- Holds a pipette's piston seal in place and guides the piston just above it. Heights in mm from the top of the seal's heel.
- Seal: a rubber U-ring, open upward. Between its lips the heel is free from 11.35 to 13.5 across. The lips end at 3.0 and mustn't be pressed down. Each is bent by 0.2 against piston or recess, and must keep touching if the piston moves sideways.
- The heel needs a steady push of about 9 N.
- Spring: 14.6 outside, 12.6 inside, 26 long when free, 0.87 N/mm. Its upper end is fixed at 20.2.
- Piston: 9.25 across, sliding 17.5.
- Recess round seal and bush: 15.6 across, about 15.65 from 3.5 to 5, open at 7.2.
- The user takes it out for washing; ethanol and water reach it.
- Quantity: 100,000 a year.

The spring's push must reach the heel and nothing else, so the bush touches no shoulder of the recess. It stands on a ring-shaped nose, 11.6 to 13.3 mm across, that fits between the lips. The nose is 3.5 mm long, which keeps the flange 0.5 mm above them.

The flange is 1.4 mm thick, so the spring sits at 4.9 mm and is 15.3 mm long: (26 - 15.3) x 0.87 = 9.3 N. A spigot of 12.4 mm centres it, with 0.2 mm of play.

Guiding decides the two diameters. The bore is 9.4 mm, 0.15 mm over the piston, and the flange is 15.5 mm, about 0.15 mm under the recess. Together they let the piston move sideways by about 0.15 mm, less than the 0.2 mm by which each lip is bent, so the lips keep contact. The bore is flared at the top, to lead the piston in.

Moulded acetal slides well on the piston and takes up little water, so the bore keeps its size after washing.

The model, in OpenSCAD:

```openscad
// Seal bush.

$fn = 96;

DRAFT = 0.55;
FIT = 0.1;
GATE_FLAT = 0.6;
PISTON_D = 9.25;
CONE_BORE = 15.6;
BUSH_NOSE = 3.5;
BUSH_FLANGE = 4.9;
BUSH_HEIGHT = 7.5;

bore = PISTON_D + 0.15;
rim = CONE_BORE - FIT;
middle = (PISTON_D + CONE_BORE) / 2;
eps = 0.01;

// What draft adds to a diameter over this length.
function taper(length) = 2 * length * tan(DRAFT);

// An outline to revolve about the axis; a corner is [diameter, z].
module outline(corners) {
    polygon([for (c = corners) [c[0] / 2, c[1]]]);
}

// The nose's outline, rounded at its tip; its root lies within the flange.
module nose() {
    root = BUSH_NOSE + 1;
    spread = 0.85 + 0.15 * root / BUSH_NOSE;
    offset(r = 0.2) offset(delta = -0.2)
        outline([[middle - spread, root], [middle - 0.85, 0],
                 [middle + 0.85, 0], [middle + spread, root]]);
}

// A flat at +X, in which the gate's vestige stands clear of the bore round it.
module gate_flat(d, parting, end) {
    x = d / 2 - GATE_FLAT;
    rotate([90, 0, 0])
        linear_extrude(2 * d, center = true)
            polygon([[x + taper(eps) / 2, parting + eps],
                     [x - taper(parting - end + eps) / 2, end - eps],
                     [d, end - eps],
                     [d, parting + eps]]);
}

difference() {
    rotate_extrude() {
        nose();
        outline([[bore, BUSH_NOSE], [rim, BUSH_NOSE],
                 [rim, BUSH_FLANGE], [12.4, BUSH_FLANGE], [12.3, BUSH_HEIGHT],
                 [bore + 0.8, BUSH_HEIGHT], [bore + 0.08, BUSH_HEIGHT - 0.6]]);
    }
    gate_flat(rim, BUSH_FLANGE, BUSH_NOSE);
}
```
